Five toothed pulleys in our robot arm need holding endwise on their shafts. They also lack a guide for the belt on the outer side. Please design one piece that does both.

Take the pulley's outer face as datum. The pulley has a 14 mm bore and 49.8 mm tooth tips, and its teeth run out to that face. The back of the belt runs at 53.1 mm diameter. Inside the bore the shaft, or on two pulleys the bore's own floor, ends 2.2 mm behind the face; an M5 thread is reached on the axis. A cover stands 3.5 mm in front of the face. The pulleys turn at up to 5600 rpm in a dry, closed space, and the belt only brushes its guide. We need 1,500 a year.

With only 3.5 mm to the cover, nothing may stand proud, so this is a flat disc with a sunk screw. The disc is 1.5 mm thick and leaves 2 mm free.

An M5 countersunk head needs 3.1 mm of depth, more than the disc has. The spigot behind it supplies the rest: 13.9 mm across and 2 mm long, it makes 3.5 mm in all. It also centres the disc in the pulley's bore. As the shaft ends 2.2 mm down, the spigot stays 0.2 mm clear of it, and the screw clamps the pulley rather than the shaft end.

The rim is 55 mm, which puts it 0.9 mm above the belt's back. Its edge toward the belt and the end of the spigot are broken by 0.3 mm.

The piece is round and lightly loaded, so it is turned from 6061-T6 bar, parted off and countersunk.

The model, in build123d:

```python
"""Large retainer."""

import math
from functools import cache
from types import SimpleNamespace as Sizes
from build123d import *

CLEAR = {3: 3.4, 4: 4.5, 5: 5.5, 8: 9}
FRAME_60 = Sizes(side=60, corner=9, pilot=50, pcd=70, m=4, flange=6, shaft=14, shoulder=4, brake=28, encoder=18, cap=44, key=5, key_long=10, end_m=5)
HTD5 = Sizes(name="Large", pitch=5, wide=9, land=0.57, back=1.1, groove=3.3, deep=2.2, hub=3, hub_d=24, flange=1, face=10.5, rim=55, lid=1.5, teeth=32, frame=FRAME_60, neck=18, neck_at=-2, shank=14, shank_long=12, hub_face=-2, bolt=50)
LID_SPIGOT = 2
ADD = Mode.ADD
CUT = Mode.SUBTRACT
PLAN = Plane.XY
CENTRE = [(0, 0)]


def outline(points, radius=0, grow=0):
    with BuildSketch() as sketch:
        with BuildLine():
            Polyline(*points, close=True)
        make_face()
        if grow:
            offset(amount=grow, kind=Kind.INTERSECTION)
        if radius:
            fillet(sketch.vertices(), radius)
    return sketch.sketch


def discs(d, at=CENTRE):
    with BuildSketch() as sketch:
        with Locations(*at):
            Circle(d / 2)
    return sketch.sketch


def prism(sketch, plane, start, end, mode=ADD, taper=0):
    """Extrudes the sketch from one height over the plane to another."""
    return extrude(plane.offset(start) * sketch, amount=abs(end - start), dir=plane.z_dir * math.copysign(1, end - start), taper=taper, mode=mode)


def countersink_d(m):
    return round(2.24 * m + 0.1, 1)


def countersinks(m, plane, top, at, way=-1):
    """Seats for ISO 10642 heads, flush with the face at top."""
    prism(discs(countersink_d(m), at), plane, top, top + way * 0.62 * m, CUT, taper=45)


def turned(profile, mode=ADD, plane=PLAN):
    """Revolves a profile of (radius, height) about the plane's normal."""
    revolve(plane * (Plane.XZ * outline(profile)), axis=Axis(plane.origin, plane.z_dir), mode=mode)


def retainer_profile(form):
    """Holds a pulley on its shaft, and is the belt's outer flange."""
    spigot, rim, hole = form.frame.shaft / 2 - 0.05, form.rim / 2, CLEAR[form.frame.end_m] / 2
    return [(spigot - 0.3, -LID_SPIGOT), (spigot, 0.3 - LID_SPIGOT), (spigot, 0), (rim - 0.3, 0), (rim, 0.3), (rim, form.lid), (hole, form.lid), (hole, -LID_SPIGOT)]


def retainer(form):
    with BuildPart() as lid:
        turned(retainer_profile(form))
        countersinks(form.frame.end_m, PLAN, form.lid, CENTRE)
    return lid.part


@cache
def make_large_retainer():
    return retainer(HTD5)


result = make_large_retainer()
```
